A hardened ball nut, 10 mm in diameter with a driving flat 9.5 mm across, works the jaws of an underwater gripper and needs a gear on its outside. The mating pinion has 24 unshifted teeth of module 0.3, is 3 mm wide and lies 10.05 mm from the nut's axis; it gives 0.09 N m in normal use and 0.15 N m at its peak. The gear turns inside a 14 mm bore, and the pinion arrives endways, together with its motor, once the gear is already in place. Lubrication is grease, the space is dry, and we build 200 units a year with one gear in each.

Tooth count follows from the centre distance: 2 × 10.05/0.3 − 24 = 43, unshifted. The tip diameter is 13.5 mm, which leaves 0.25 mm all round in the 14 mm bore.

At the pinion's peak the tooth load is 150 N mm / 3.6 mm = 42 N. That is modest on a 3 mm face, so the width simply matches the pinion. The teeth are small, though, and wear would soon show as backlash, so I hob them in 42CrMo4 and harden to 50 HRC.

Between the tooth roots and the nut only about 1.07 mm of steel is left. A keyway would cut through most of it, so the bore has a flat that matches the nut's. It is 0.02 mm loose and bonded, because a press fit would squeeze the ball track inside the nut. Both ends of the teeth are chamfered 0.3 mm, so the pinion can be eased in blind from the end.

The part in FreeCAD (millimetres):

```python
"""Nut gear."""

import FreeCAD as App
import Part
from FreeCAD import Vector
from math import acos, cos, degrees, pi, radians, sin, sqrt, tan

EDGE = 0.3
NUT_D = 10
NUT_FLAT = 9.5
MODULE, BACKLASH, PRESSURE_ANGLE = 0.3, 0.03, 20
JAW_WHEEL = (43, 0)
JAW_FACE = 3
BOND = 0.02


def polar(radius, angle):
    return Vector(radius * cos(radians(angle)), radius * sin(radians(angle)), 0)


def tip_d(wheel):
    return MODULE * (wheel[0] + 2 + 2 * wheel[1])


def blank(wheel, width):
    """A plain wheel before its teeth, whose ends are chamfered to slide into mesh."""
    r = tip_d(wheel) / 2
    section = [(0, 0), (r - EDGE, 0), (r, EDGE), (r, width - EDGE), (r - EDGE, width), (0, width), (0, 0)]
    profile = Part.Face(Part.makePolygon([Vector(x, 0, z) for x, z in section]))
    # Start the turn in a tooth gap, so that the seam crosses no tooth
    profile.rotate(Vector(0, 0, 0), Vector(0, 0, 1), 180 / wheel[0])
    return profile.revolve(Vector(0, 0, 0), Vector(0, 0, 1), 360)


def teeth(count, shift):
    """An involute spur wheel with a tooth on +x."""
    pitch = MODULE * count / 2
    base, root, tip = pitch * cos(radians(PRESSURE_ANGLE)), pitch + (shift - 1.25) * MODULE, pitch + (shift + 1) * MODULE + 0.05
    thickness = MODULE * (pi / 2 + 2 * shift * tan(radians(PRESSURE_ANGLE))) - BACKLASH / 2
    involute = lambda r: tan(acos(min(base / r, 1))) - acos(min(base / r, 1))
    width = lambda r: degrees(thickness / (2 * pitch) + involute(pitch) - involute(r))
    foot, step = max(base, root), 360 / count
    flank = (foot, (foot + tip) / 2, tip)
    edges = []
    for k in range(count):
        if foot > root:
            edges.append(Part.LineSegment(*[polar(r, k * step - width(foot)) for r in (root, foot)]).toShape())
        edges.append(Part.Arc(*[polar(r, k * step - width(r)) for r in flank]).toShape())
        edges.append(Part.Arc(*[polar(tip, k * step + side * width(tip)) for side in (-1, 0, 1)]).toShape())
        edges.append(Part.Arc(*[polar(r, k * step + width(r)) for r in reversed(flank)]).toShape())
        if foot > root:
            edges.append(Part.LineSegment(*[polar(r, k * step + width(foot)) for r in (foot, root)]).toShape())
        edges.append(Part.Arc(*[polar(root, k * step + a) for a in (width(foot), step / 2, step - width(foot))]).toShape())
    return Part.Face(Part.Wire(edges))


def with_flat(d, across, play=0):
    """A round with one driving flat: here the bore that takes the ball nut."""
    r = (d + play) / 2
    y = across - d / 2 + play / 2
    x = sqrt(r**2 - y**2)
    arc = Part.Arc(Vector(-x, y, 0), Vector(0, -r, 0), Vector(x, y, 0)).toShape()
    flat = Part.LineSegment(Vector(x, y, 0), Vector(-x, y, 0)).toShape()
    return Part.Face(Part.Wire([arc, flat]))


wheel = JAW_WHEEL
width = JAW_FACE
d = NUT_D
across = NUT_FLAT

gear = blank(wheel, width)
gear = gear.common(teeth(*wheel).extrude(Vector(0, 0, width)))
gear = gear.cut(with_flat(d, across, BOND).extrude(Vector(0, 0, width)))

result = gear
Part.show(result)
```
